Design the connecting rod of a 1,470 kN press, without its cap. Measure from the big-end axis.

The cap meets it in the plane of that axis, with four M24 bolts 243 to either side and 50 either way along the shaft, and a 16 mm dowel between each pair. Bronze half liners, 345 outside, line the big end, which turns between two shoulders 204 apart.

Below, an M100x6 screw with a ball end carries the slide. It must screw out by 60 to set the die height. Its ratchet wheel ends 483 below the axis at the top setting, and a lock nut 62 high goes between wheel and rod. A pad, 45 across, has to clamp the screw's thread from the front, pressed by a plate 200 x 52 with two M12 screws 150 apart.

Oil arrives through a hollow 8 mm dowel at the lower liner's middle and must reach the screw's upper end. The blow pushes the rod in compression. 40 a year.

A round big end that runs into a square neck is a casting's shape. At 40 a year I have it cast in steel from a foam pattern, which needs no costly tooling.

The neck is 196 x 200 mm. Where the screw's thread ends, the bore leaves about 31,300 mm², so the blow gives 1,470 kN / 31,300 = 47 MPa. A radius of 150 leads the neck into the big end.

The thread is 200 deep. With the screw 60 out, 140 still hold, at 1,470 kN / (π x 100 x 140) = 33 MPa of mean shear. The rod ends 415 below the axis, which leaves 6 mm for slackening the lock nut.

The pad's bore lies 352 down, where it meets the screw at every setting, on a flat that suits the clamp plate. A 6 mm hole takes the oil from the liner to the screw.

The big end is 200 wide, 2 mm clear of each shoulder. It is bored with the cap bolted and dowelled on, so that the two halves make one round seat.

The model, in FreeCAD:

```python
"""Pitman. The origin lies on the big-end axis, midway along its width; y is up, z runs along the shaft, and -x is the press's front.

So FRONT points down here, REAR up, and LEFT to the press's front.
"""

import math
import FreeCAD as App
import Part
from FreeCAD import Vector

SIDES = (-1, 1)
PITCH = {4: 0.7, 5: 0.8, 6: 1, 8: 1.25, 10: 1.5, 12: 1.75, 16: 2, 20: 2.5, 24: 3}
OIL_WAY = 6
PITMAN_W, BIG_END_R, LINER_D = 200, 225, 345
LUG_Y = 276
LUG_LOW = 45
LUG_FILLET = 8
CAP_BOLT_Y, CAP_BOLT_X = 243, 50
CAP_BOLTS = [(sy * CAP_BOLT_Y, sx * CAP_BOLT_X) for sy in SIDES for sx in SIDES]
CAP_DOWEL = (16, 50)  # diameter, length; one between each pair of bolts, reamed through the bolted cap into the pitman
LINER_DOWEL, DOWEL_IN_LINER = (8, 5, 20), 8  # spring pin ISO 8752: diameter, bore, length
DOWEL_FLOOR = LINER_D / 2 + LINER_DOWEL[2] - DOWEL_IN_LINER + 2
NECK_Y, NECK_L, NECK_BLEND, NOSE_D, NOSE_EDGE, PITMAN_L = 98, 389, 150, 185, 2, 415
SCREW_D = 100
SCREW_PITCH = 6
SCREW_IN = 200
SCREW_RELIEF = 2 * SCREW_PITCH
PAD_D = 45
PAD_DROP = 352
LOCK_SCREW_X = 75
LEFT = Vector(-1, 0, 0)
FRONT = Vector(0, -1, 0)
REAR = Vector(0, 1, 0)


def arc(centre, r, start, end):
    """The shorter arc between two points of a circle."""
    middle = centre + ((start + end) * 0.5 - centre).normalize() * r
    return Part.Arc(start, middle, end).toShape()


def lead_in(shape, place, way, d, size):
    """A chamfer at the mouth of a bore."""
    return shape.cut(Part.makeCone(d / 2 + size, d / 2, size, place, way * -1))


def drill(shape, places, way, d, depth):
    """Bores from places on a face that looks that way."""
    for place in places:
        shape = shape.cut(Part.makeCylinder(d / 2, depth, place, way * -1))
    return shape


def tap(shape, places, way, d, depth):
    """Blind threads, drilled three pitches deeper."""
    shape = drill(shape, places, way, d, depth)
    return drill(shape, places, way, d - PITCH[d], depth + 3 * PITCH[d])


def flank(s):
    """The edges of one side of the pitman, from the liner down to the end of the neck."""
    lug_r = BIG_END_R + LUG_FILLET
    lug_v = -LUG_LOW - LUG_FILLET
    lug_centre = Vector(s * math.sqrt(lug_r**2 - lug_v**2), lug_v, 0)
    neck_r = BIG_END_R + NECK_BLEND
    neck_u = NECK_Y + NECK_BLEND
    neck_centre = Vector(s * neck_u, -math.sqrt(neck_r**2 - neck_u**2), 0)

    joint_in = Vector(s * LINER_D / 2, 0, 0)
    joint_out = Vector(s * LUG_Y, 0, 0)
    lug_corner = Vector(s * LUG_Y, -LUG_LOW, 0)
    lug_end = Vector(lug_centre.x, -LUG_LOW, 0)
    round_start = lug_centre * (BIG_END_R / lug_r)
    round_end = neck_centre * (BIG_END_R / neck_r)
    neck_start = Vector(s * NECK_Y, neck_centre.y, 0)
    neck_end = Vector(s * NECK_Y, -NECK_L, 0)
    return [
        Part.makeLine(joint_in, joint_out),
        Part.makeLine(joint_out, lug_corner),
        Part.makeLine(lug_corner, lug_end),
        arc(lug_centre, LUG_FILLET, lug_end, round_start),
        arc(Vector(0, 0, 0), BIG_END_R, round_start, round_end),
        arc(neck_centre, NECK_BLEND, round_end, neck_start),
        Part.makeLine(neck_start, neck_end),
    ]


def pitman_side():
    """The pitman seen along the shaft, below the joint of the big end."""
    neck_end = Part.makeLine(Vector(NECK_Y, -NECK_L, 0), Vector(-NECK_Y, -NECK_L, 0))
    liner = Part.Arc(
        Vector(-LINER_D / 2, 0, 0), Vector(0, -LINER_D / 2, 0), Vector(LINER_D / 2, 0, 0)
    ).toShape()
    return Part.Face(Part.Wire(flank(1) + [neck_end] + flank(-1)[::-1] + [liner]))


def big_end_half():
    half = pitman_side()
    half.translate(Vector(0, 0, -PITMAN_W / 2))
    half = half.extrude(Vector(0, 0, PITMAN_W))
    half = drill(half, [Vector(0, 0, 0)], REAR, LINER_DOWEL[0], DOWEL_FLOOR)
    return drill(half, [Vector(s * CAP_BOLT_Y, 0, 0) for s in SIDES], REAR, CAP_DOWEL[0], CAP_DOWEL[1] / 2)


nose, depth = Vector(0, -PITMAN_L, 0), SCREW_IN + SCREW_RELIEF

nose_end = Part.makeCylinder(NOSE_D / 2, PITMAN_L - NECK_L, Vector(0, -NECK_L, 0), FRONT)
nose_end = nose_end.makeChamfer(
    NOSE_EDGE, [e for e in nose_end.Edges if abs(e.CenterOfMass.y + PITMAN_L) < 0.01]
)
pitman = big_end_half().fuse(nose_end).removeSplitter()

pitman = drill(pitman, [nose], FRONT, SCREW_D, depth)  # M100x6
pitman = drill(pitman, [Vector(0, SCREW_IN - PITMAN_L, 0)], FRONT, SCREW_D + 1, SCREW_RELIEF)
pitman = lead_in(pitman, nose, FRONT, SCREW_D, 1)
pitman = drill(pitman, [nose], FRONT, OIL_WAY, PITMAN_L)  # from the liner's hollow dowel to the screw
pitman = drill(pitman, [Vector(u, 0, w) for u, w in CAP_BOLTS], REAR, 24, LUG_LOW)
pitman = drill(pitman, [Vector(-NECK_Y, -PAD_DROP, 0)], LEFT, PAD_D, NECK_Y)
pitman = tap(pitman, [Vector(-NECK_Y, -PAD_DROP, s * LOCK_SCREW_X) for s in SIDES], LEFT, 12, 28)

result = pitman.removeSplitter()
Part.show(result)
```
